We need the lid for a fan-cooled power supply module, 185 x 73.5 x 40 mm, that slides into a close bay. Datum: case front, latch-side face, underside.

The base is a steel trough. Its near wall is 0.8 thick, with hooks at x 82–86 and 167.5–171.5 that reach y 2.45 with undersides at z 38.8. Its far wall's outer face is at y 72.7 above z 28.4. M3 flat screws: far side x 36.5 and 176, near side x 160 (driven through the base wall), all z 33.8; top (5.4, 4.2). Flanges of the base back the rear face at x 184.1, z 11–24; they reach in from the walls to y 4.3 and 69.2.

The fan fills x 1–29, y 31–71, full height, with its four edges along x rounded to a radius of 4; its annulus is 784 mm². Air enters at the rear, above a circuit board whose top is z 8.6. Openings there: 5 mm at most.

A four-fingered earthing spring fits beneath: fingers 4.4 wide at x 51, y 25.6, 33.8, 43.2 and 51.4; 3.9 mm holes at x 62.3, y 31 and 46. Labels 0.1 thick must escape rubbing. An insulating film hangs below. 100,000 a year.

Galvanised steel, 0.8 mm, in a progressive die: the lid, both flanges and the rear grille are then one piece.

The near flange starts at y 0.9, inside the base wall. Windows in its top corner let the hooks hold it down. The lid is lowered 1.8 mm toward the far side, which clears the hooks by 0.25 mm, and then slid under them. On the way down the grille's foot must pass the base's rear flanges: at the grille's full folded width, y 4–69.5, it would land on the far one by 2.1 mm. So the foot and its bend, up to z 12.1, are cut back to y 4.8–66.9, which clears the far flange by 0.5 mm on the way down and the near one by 0.5 mm once the lid is slid home. Beside the foot, the gap between the board and the grille is 3.5 mm high, within the 5 allowed.

A notch clears the full-height fan; while the lid is lowered, the notch's edge passes the fan's rounded corner by 0.3 mm. The grille has 44 holes of 4.8 x 5, about 1,050 mm², so it is more open than the fan. Its webs are 1 mm, over one sheet thickness, and a folded foot stiffens its lower edge.

Four windows of 13 x 6 let the spring's fingers through. Two drawn collars, 3.8 mm outside, pass through its holes and are staked over, so it needs no loose fasteners. The labels lie in a recess 0.4 mm deep, below the sliding face. A lanced tab supports the film's front end, though it catches the film by only 0.2 mm.

CAD program (CadQuery, mm):

```python
"""Cover."""

from math import cos, radians, sin
import cadquery as cq

LENGTH, WIDTH, HEIGHT = 185, 73.5, 40
T, R = 0.8, 0.8  # sheet, inner bend radius
BEND = R + T
RELIEF = 1
SINK_D, SINK_HOLE, SINK_CONE = 5.5, 3.5, 120  # seat of the M3 chassis screws: a head of 120 degrees ends within the outer sheet
M3 = 3
COLLAR_H = 1
HOOK_XS = (82, 167.5)
COVER_X, COVER_Y = 1.1, 0.9  # front edge; outer face of the near flange
FLANGE_Z, NEAR_FLANGE_X = 29.5, 12
NOTCH_X, NOTCH_Y = 31.4, 30.5  # fan notch
RAMP_Y, RAMP_L, RAMP_ANGLE = (33.7, 69), 3, 18
SNAP_NOTCH_X, SNAP_NOTCH_Y = 3.5, (13.5, 22.5)
HOOK_WINDOW_L, HOOK_WINDOW_Z = 10.5, 38.35
RECESSES = [((69.8, 91.9), (12.5, 69.8)), ((94, 164.4), (5.4, 69.8))]  # one L, struck as two rectangles
RECESS_DEPTH, RECESS_R = 0.4, 1.5
LANCE_AT, LANCE_L, LANCE_W, LANCE_H = (49.5, 17.5), 5, 5, 1.45
GRILLE_SIDE, GRILLE_EDGE, GRILLE_Z, GRILLE_FOOT = 3, 2.2, (10, 37.2), 3  # rear grille, stiffened by a folded foot
GRILLE_FOOT_Y = (4.8, 66.9)  # the foot passes between the base's rear flanges while the lid is lowered
VENT, VENT_PITCH, VENT_COUNT, VENT_Z = (4.8, 5), (5.8, 6), (11, 4), 24.7
TOP_SCREW = (5.4, 4.2)
SIDE_SCREW_Z, FAR_SCREW_XS, NEAR_SCREW_X = 33.8, (36.5, 176), 160
SPRING_T = 0.15
SPRING_Y = 38.5
WINDOW_X, WINDOW_L, WINDOW_W = 51, 13, 6
FINGER_YS = [SPRING_Y + side * off for off in (4.7, 12.9) for side in (-1, 1)]
STAKE_X, STAKE_PITCH, STAKE_D = 62.3, 15, 3
STAKES = [(STAKE_X, SPRING_Y + side * STAKE_PITCH / 2) for side in (-1, 1)]
STAKE_HEAD = 4.5
STAKE_HEAD_H = 0.2


def block(x, y, z):
    """A box between two values of each of x, y and z."""
    return cq.Workplane(origin=(x[0], y[0], z[0])).box(x[1] - x[0], y[1] - y[0], z[1] - z[0], centered=False)


def bent(workplane, points, length, t=T, r=R):
    """A bent sheet, from the corners of its section's middle line."""
    points = [cq.Vector(*p) for p in points]
    normals = [(b - a).normalized().cross(cq.Vector(0, 0, 1)) for a, b in zip(points, points[1:])]
    pairs = list(zip([normals[0], *normals], [*normals, normals[-1]]))
    right, left = (
        [p + (m + n) * (side * t / 2 / (1 + m.dot(n))) for p, (m, n) in zip(points, pairs)] for side in (1, -1)
    )
    sheet = workplane.polyline([(p.x, p.y) for p in right + left[::-1]]).close().extrude(length)
    for k, (m, n) in enumerate(pairs[1:-1], 1):
        outer, inner = (right[k], left[k]) if m.cross(n).z > 0 else (left[k], right[k])
        for corner, radius in ((outer, r + t), (inner, r)):
            middle = workplane.plane.toWorldCoords((corner.x, corner.y, length / 2))
            sheet = sheet.edges(cq.selectors.NearestToPointSelector(middle.toTuple())).fillet(radius)
    return sheet


def across(x):
    """Workplane with y and z, at x; it extrudes toward the rear."""
    return cq.Workplane("YZ", origin=(x, 0, 0))


def along(y):
    """Workplane with x and z, at y; it extrudes toward the latch side."""
    return cq.Workplane("XZ", origin=(0, y, 0))


top, under = HEIGHT - T / 2, HEIGHT - T
near, far = COVER_Y + T / 2, WIDTH - T / 2
root, foot = NOTCH_X + RAMP_L, GRILLE_Z[0] + T / 2

cover = (
    bent(
        across(NEAR_FLANGE_X),
        [(near, FLANGE_Z), (near, top), (far, top), (far, FLANGE_Z)],
        LENGTH - NEAR_FLANGE_X,
    )
    .union(block((COVER_X, NEAR_FLANGE_X - RELIEF), (0, NOTCH_Y), (under, HEIGHT)))
    .union(block((NEAR_FLANGE_X - RELIEF, NEAR_FLANGE_X), (GRILLE_SIDE, NOTCH_Y), (under, HEIGHT)))
)
for x, y in (((-5, NOTCH_X), (NOTCH_Y, WIDTH + 5)), ((-5, SNAP_NOTCH_X), SNAP_NOTCH_Y)):
    cover = cover.cut(block(x, y, (FLANGE_Z, FLANGE_Z + HEIGHT)).edges("|Z").fillet(0.5))
for x in HOOK_XS:
    cover = cover.cut(
        block((x - 0.5, x - 0.5 + HOOK_WINDOW_L), (0, COVER_Y + BEND + 0.1), (HOOK_WINDOW_Z, HEIGHT))
    )

# ramp behind the fan
ramp = bent(
    along(RAMP_Y[1]),
    [
        (root + 1, top),
        (root, top),
        (root - RAMP_L * cos(radians(RAMP_ANGLE)), top - RAMP_L * sin(radians(RAMP_ANGLE))),
    ],
    RAMP_Y[1] - RAMP_Y[0],
)
cover = cover.cut(block((NOTCH_X, root + 1), RAMP_Y, (under, HEIGHT))).union(ramp)

# rear grille
grille = bent(
    along(WIDTH - GRILLE_SIDE - RELIEF),
    [(LENGTH - 5, top), (LENGTH - T / 2, top), (LENGTH - T / 2, foot), (LENGTH - GRILLE_FOOT, foot)],
    WIDTH - 2 * (GRILLE_SIDE + RELIEF),
)
for y in ((0, GRILLE_FOOT_Y[0]), (GRILLE_FOOT_Y[1], WIDTH)):  # cut back the foot and its bend
    grille = grille.cut(block((LENGTH - 5, LENGTH), y, (0, GRILLE_Z[0] + BEND + 0.5)))
plate = (  # its edges lie on the base's stops
    block((LENGTH - T, LENGTH), (GRILLE_EDGE, WIDTH - GRILLE_EDGE), (GRILLE_Z[0] + BEND + 0.5, GRILLE_Z[1]))
    .edges("|X")
    .fillet(0.5)
)
vents = (
    cq.Workplane("YZ", origin=(LENGTH - T, WIDTH / 2, VENT_Z))
    .rarray(*VENT_PITCH, *VENT_COUNT)
    .rect(*VENT)
    .extrude(T)
    .edges("|X")
    .fillet(0.5)
)
cover = (
    cover.cut(block((LENGTH - BEND - RELIEF / 2, LENGTH), (GRILLE_SIDE, WIDTH - GRILLE_SIDE), (under, HEIGHT)))
    .union(grille)
    .union(plate)
    .cut(vents)
)

windows = (
    cq.Workplane(origin=(0, 0, under))
    .pushPoints([(WINDOW_X, y) for y in FINGER_YS])
    .rect(WINDOW_L, WINDOW_W)
    .extrude(T)
    .edges("|Z")
    .fillet(0.6)
)
cover = cover.cut(windows)

# lanced tab that carries the film's front end
tip, heel = LANCE_AT[0] - LANCE_L / 2, LANCE_AT[0] + LANCE_L / 2
lance = bent(
    along(LANCE_AT[1] + LANCE_W / 2),
    [(heel + 1, top), (heel, top), (heel - LANCE_H, top - LANCE_H), (tip + 0.4, top - LANCE_H)],
    LANCE_W,
    r=0.1,
)
cover = cover.cut(
    cq.Workplane(origin=(*LANCE_AT, under)).rect(LANCE_L, LANCE_W).extrude(T)
).union(lance)

# label recess
for x, y in RECESSES:
    outline = cq.Sketch().rect(x[1] - x[0], y[1] - y[0]).vertices().fillet(RECESS_R)
    recess = (
        cq.Workplane(origin=(sum(x) / 2, sum(y) / 2, HEIGHT - RECESS_DEPTH))
        .placeSketch(outline)
        .extrude(RECESS_DEPTH, taper=-45)
    )
    cover = cover.union(recess.translate((0, 0, -T))).cut(recess)

# countersunk screw holes
cover = (
    cover.copyWorkplane(cq.Workplane("ZX", origin=(0, WIDTH, 0)))
    .pushPoints([(SIDE_SCREW_Z, x) for x in FAR_SCREW_XS])
    .cskHole(SINK_HOLE, SINK_D, SINK_CONE, depth=T)
)
cover = (
    cover.copyWorkplane(cq.Workplane("XY", origin=(0, 0, HEIGHT)))
    .pushPoints([TOP_SCREW])
    .cskHole(SINK_HOLE, SINK_D, SINK_CONE, depth=T)
)

# collar of the near screw, drawn out of the flange's inner face
near_screw = (NEAR_SCREW_X, COVER_Y + T, SIDE_SCREW_Z)
cover = cover.union(
    cq.Workplane("ZX", origin=near_screw).circle((M3 + T) / 2).extrude(COLLAR_H)
).cut(
    cq.Workplane("ZX", origin=near_screw).circle(M3 / 2).extrude(COLLAR_H, both=True)
)

# stakes, their heads closed over the spring
stakes = cq.Workplane(origin=(0, 0, under)).pushPoints(STAKES).circle((STAKE_D + T) / 2).extrude(-SPRING_T - STAKE_HEAD_H)
heads = cq.Workplane(origin=(0, 0, under - SPRING_T)).pushPoints(STAKES).circle(STAKE_HEAD / 2).extrude(-STAKE_HEAD_H)
bores = cq.Workplane(origin=(0, 0, under)).pushPoints(STAKES).circle(STAKE_D / 2).extrude(T, both=True)
cover = cover.union(stakes).union(heads).cut(bores)

result = cover
```
